The last piece on a thruster's shaft holds the propeller on and ends the hub's shape in the water. Take the rear face of the washer, 17 mm across, as zero.

An M6 stud reaches 7 mm behind it. The propeller pulls aft with up to 108 N when the craft goes astern. A pin drives it, so the nut carries no drive torque.

A duct with a bore of 89.5 mm surrounds all this and ends at 10.2. A guard ring with a bore of 49.5 mm stands from 3.2 to 5.2. Users should be able to check the nut's tightness with a simple tool and without removing the guard. Keep within 30 mm of the washer. Sea water; 500 pieces a year.

A plain hexagon nut would sit inside the duct, where only a socket reaches it, and would leave the hub's end blunt. So I make a round nut, 19.5 mm long, with a 3 mm cross hole 15 mm behind the washer. That is 4.8 mm past the duct's end, and a tommy bar turns freely there with the guard in place.

The outside starts at 14.6 mm and curves in to a small rounded tip, so the hub's wake closes smoothly. It is turned from 6061 bar, tapped and cross-drilled.

The M6 thread is 8.5 mm deep, so the 7 mm stud never bottoms and the nut always clamps. With its drill point the core hole ends at 12.5 mm, 1 mm short of the cross hole. At 108 N, seven millimetres of M6 thread are lightly loaded. Thread locker keeps the nut from working loose when the drive reverses.

CAD program (CadQuery, mm):

```python
"""Propeller nut."""

import math
import cadquery as cq

EDGE = 0.3
PITCH = {2: 0.4, 2.5: 0.45, 3: 0.5, 4: 0.7, 6: 1}
DRILL_POINT = 118
NUT_D = 14.6
NUT_L = 19.5
NUT_TIP_D = 5.8
NUT_TIP_R = 1.2
NUT_HOLE_D = 3
NUT_HOLE_X = 15
NUT_THREAD = 8.5
STUD_D = 6


def drilled_depth(d, thread):
    """How deep the full diameter of a blind thread's core hole goes."""
    return thread + 2.5 * PITCH[d]


def blind_thread(d, thread):
    """A tapped hole from z = 0 upward, with the core hole that runs on beyond it."""
    core_r = (d - PITCH[d]) / 2
    depth = drilled_depth(d, thread)
    point = core_r / math.tan(math.radians(DRILL_POINT / 2))
    return (
        cq.Workplane("XZ")
        .polyline([(0, 0), (d / 2, 0), (d / 2, thread), (core_r, thread), (core_r, depth), (0, depth + point)])
        .close()
        .revolve(360, (0, 0), (0, 1))
    )


def nut_profile():
    """The half section of the nut, with its tip rounded."""
    # the flank is an arc that leaves the bottom edge parallel to the axis
    dx, dz = (NUT_D - NUT_TIP_D) / 2, NUT_L - EDGE
    flank_r = (dx**2 + dz**2) / (2 * dx)
    flank_x = NUT_D / 2 - flank_r

    # the tip's rounding touches the flank from inside and the flat end
    tip_x = flank_x + math.sqrt((flank_r - NUT_TIP_R) ** 2 - (dz - NUT_TIP_R) ** 2)
    angle = math.atan2(dz - NUT_TIP_R, tip_x - flank_x)

    def on_flank(a):
        return (flank_x + flank_r * math.cos(a), EDGE + flank_r * math.sin(a))

    return (
        cq.Workplane("XZ")
        .moveTo(0, 0)
        .lineTo(NUT_D / 2 - EDGE, 0)
        .lineTo(NUT_D / 2, EDGE)
        .threePointArc(on_flank(angle / 2), on_flank(angle))
        .tangentArcPoint((tip_x, NUT_L), relative=False)
        .lineTo(0, NUT_L)
        .close()
    )


thread = blind_thread(STUD_D, NUT_THREAD)
cross_hole = (
    cq.Workplane("YZ", origin=(0, 0, NUT_HOLE_X))
    .circle(NUT_HOLE_D / 2)
    .extrude(NUT_D, both=True)
)
nut = nut_profile().revolve(360, (0, 0), (0, 1)).cut(thread).cut(cross_hole)

result = nut
```
